Thirty magnets of alternating polarity are glued inside a steel drum of 247 mm bore, and they pull each other sideways until the glue has set. This part spaces them evenly, 12° apart, and sets their height; it stays in the motor. From the motor's mounting face, the magnets stand from 20.5 to 65.5 mm, are 22 mm wide and 3.5 mm thick at their edges, and the drum has a shoulder at 72 mm that faces them. A fixed stator of 237 mm turns past inside, relative to the drum, at 200 rpm. 500 motors a year.

A spacer between poles must not carry flux from one magnet to the next, so it is aluminium, 5052-H32, which also rolls well. A toothed strip is laser cut flat and rolled to an open ring; 500 a year need no die.

The band is 6.5 mm high and fills the space between the drum's shoulder and the magnets' ends, so every magnet is simply pushed home against it. Thirty teeth, 40 mm long, reach down between the magnets and end 5 mm short of their lower ends. Teeth of 6 mm would space only the upper ends: with about 0.1 mm of play each side over 6 mm of tooth, the pull of a neighbour can lean a magnet until its lower end is over 1.5 mm out of place, and the gap between magnets is only 3.1 mm. Over 40 mm of tooth, the same play keeps the lean under 0.3 mm; the joint in front of the teeth stays open for glue.

The notches are 10.5° wide. At the teeth's inner edge a magnet takes 10.4°, which leaves about 0.1 mm each side. At 2 mm the strip is thinner than the magnets' edges and stays behind their faces, about 3 mm clear of the stator. The 1° seam lies over the middle of a magnet, so no tooth is cut.

CAD program (CadQuery, mm):

```python
"""Magnet comb. A rolled strip whose teeth space the magnets; it starts on +X, and its seam lies over a magnet."""

import cadquery as cq

GLUE_PLAY = 0.1
POLES = 30
BACK_IRON_D = 247
MAGNET_L = 45
MAGNET_Z = 20.5
COMB_T, COMB_BAND, COMB_TOOTH, COMB_NOTCH, COMB_SEAM = 2, 6.5, 40, 10.5, 1  # notch and seam in degrees; long teeth keep the magnets from leaning
POLE_PITCH = 360 / POLES
COMB_TOP = MAGNET_Z + MAGNET_L + COMB_BAND
MAGNET_BACK = (BACK_IRON_D - GLUE_PLAY) / 2

inside, under = MAGNET_BACK - COMB_T, COMB_TOP - COMB_BAND
tooth = (
    cq.Workplane("XZ")
    .moveTo(inside, under - COMB_TOOTH)
    .rect(COMB_T, COMB_TOOTH, centered=False)
    .revolve(POLE_PITCH - COMB_NOTCH, (0, 0, 0), (0, 1, 0))
)
teeth = (
    cq.Workplane("XY")
    .polarArray(0, (COMB_NOTCH - COMB_SEAM) / 2, 360, POLES)
    .eachpoint(lambda loc: tooth.val().moved(loc))
)
comb = (
    cq.Workplane("XZ")
    .moveTo(inside, under)
    .rect(COMB_T, COMB_BAND, centered=False)
    .revolve(360 - COMB_SEAM, (0, 0, 0), (0, 1, 0))
    .union(teeth)
)

result = comb
```
